Between a rover's drive motor and its wheel belt lies a short shaft. A large gear drives it, and it drives a belt pulley beside the gear.

Along the shaft from its inner end:
- 0 to 8 mm: ball bearing, bore 12, inner ring 17.1 mm outside.
- 26 to 35 mm: ball bearing, bore 15, inner ring 20.4 mm outside.
- 35 to 36.5 mm: washer, bore 15.1.
- 36.5 to 54.5 mm: the gear's hub, bore 15, with a 5 mm keyway.
- 54.5 to 84.5 mm: the belt pulley, bore 15, with the same keyway. The belt's middle is at 64.5 mm.

Hub and pulley slide on from the outer end and must be clamped against the second bearing. Torque reaches 11.1 N m, and the belt then pulls with 640 N, its pretension not counted. Ten a year.

The bearings and the two driven bores set the diameters, so the shape is a stepped shaft, 84 mm long, turned from C45. Both bearing seats are cut in one holding and are 0.01 mm over size, so the inner rings press on. Beyond them the shaft is 14.98 mm, and hub and pulley slide.

Between the bearings a 17 mm collar is the shoulder for both. It is just smaller than the small bearing's inner ring, so it can't rub on the seal.

One 40 mm keyseat, from 38 to 78 mm, serves hub and pulley together and keeps them in line. The end has an M6 thread and stops 0.5 mm inside the pulley, so its screw clamps the whole row.

The belt's 640 N acts 34 mm outside the second bearing's middle. That is 22 N m, or about 65 MPa in 15 mm; pretension adds to it.

CAD program (build123d, mm):

```python
"""Layshaft. One key drives the gear's hub and the pulley."""

import math
from build123d import *

PITCH = {3: 0.5, 4: 0.7, 5: 0.8, 6: 1, 8: 1.25}  # metric coarse
CORE = {d: round(d - p, 1) for d, p in PITCH.items()}  # tap drills
LEAD_IN = 0.5  # chamfer on shafts and bores
MOUTH = 0.6
TAP_RUN = 3  # a blind hole is drilled this many pitches past its thread
FRAME_W = 720
SIDE_X = FRAME_W / 2
END_GAP = 0.5
RING_W = 16
FLANGE_T = 2
FLANGE_X = 380.5
LAY_FACE = 17
LAY_RIM_T = 1.5
LAY_PULLEY_L = 30
LAY_PULLEY_X = FLANGE_X + FLANGE_T + (RING_W - LAY_FACE) / 2 - LAY_RIM_T
BEARINGS = {10: (26, 8, 15.1), 12: (28, 8, 17.1), 15: (32, 9, 20.4), 20: (42, 12, 27)}  # 6000, 6001, 6002 and 6004, by bore: outside, width, inner ring
KEYS = {15: (5, 3, 2.3), 20: (6, 3.5, 2.8)}  # DIN 6885, by shaft: width, depth in the shaft and in the hub
IDLER_BORE, TAIL_BORE, SHAFT_BORE, TOOL_BORE = BEARINGS
SHAFT_PLAY = 0.02
GRIP = 0.01
SHAFT_SCREW = 6
SHAFT_DEEP = 14
HUB_L = 18
LAY_KEY = 40
KEY_IN = 1.5
LAY_BEARING_FACE = 1
LAY_SPAN = 35
LAY_COLLAR = 17
LAYSHAFT_X, LAY_HUB_X = SIDE_X + LAY_BEARING_FACE - LAY_SPAN, LAY_PULLEY_X - HUB_L
LAYSHAFT_L = LAY_PULLEY_X + LAY_PULLEY_L - END_GAP - LAYSHAFT_X
UP, DOWN = (Align.CENTER, Align.CENTER, Align.MIN), (Align.CENTER, Align.CENTER, Align.MAX)
CUT = Mode.SUBTRACT


def blind_thread(d, deep):
    """The room of a tapped blind hole, from z = 0 down."""
    with BuildPart() as room:
        Cylinder(d / 2, deep, align=DOWN)
        Cylinder(CORE[d] / 2, deep + TAP_RUN * PITCH[d], align=DOWN)
        Cone(CORE[d] / 2, (d + MOUTH) / 2, (d + MOUTH - CORE[d]) / 2 * math.sqrt(3), align=DOWN)  # 60 degrees, for the lathe's centre
    return room.part


def rim_edges(part, *heights):
    """The widest circular edge at each of these heights."""
    circles = part.edges().filter_by(GeomType.CIRCLE)
    return [circles.filter_by_position(Axis.Z, z - 0.01, z + 0.01).sort_by(SortBy.RADIUS)[-1] for z in heights]


LAYSHAFT_STEPS = [(TAIL_BORE + GRIP, BEARINGS[TAIL_BORE][1]), (LAY_COLLAR, LAY_SPAN - BEARINGS[SHAFT_BORE][1]), (SHAFT_BORE + GRIP, LAY_SPAN), (SHAFT_BORE - SHAFT_PLAY, LAYSHAFT_L)]
LAYSHAFT_KEY = (SHAFT_BORE, LAY_KEY, LAY_HUB_X + KEY_IN + LAY_KEY / 2 - LAYSHAFT_X)


def make_key(d, length):
    """It lies in a keyseat of a shaft along z, toward +x."""
    wide, sunk, _ = KEYS[d]
    with BuildPart() as key:
        with BuildSketch(Plane.YZ.offset(d / 2 - sunk)):
            SlotOverall(length, wide, 90)
        extrude(amount=wide)
    return key.part


steps = LAYSHAFT_STEPS
keys = [LAYSHAFT_KEY]
tapped_ends = [LAYSHAFT_L]

tops = [top for _, top in steps]
with BuildPart() as shaft:
    for (d, top), foot in zip(steps, [0] + tops):
        with Locations((0, 0, foot)):
            Cylinder(d / 2, top - foot, align=UP)
    chamfer(rim_edges(shaft, 0, tops[-1]), LEAD_IN)
    for d, length, middle in keys:
        with Locations((0, 0, middle)):
            add(make_key(d, length), mode=CUT)
    with Locations(*[Pos(0, 0, z) * Rot(0 if z else 180, 0, 0) for z in tapped_ends]):
        add(blind_thread(SHAFT_SCREW, SHAFT_DEEP), mode=CUT)

result = shaft.part
```
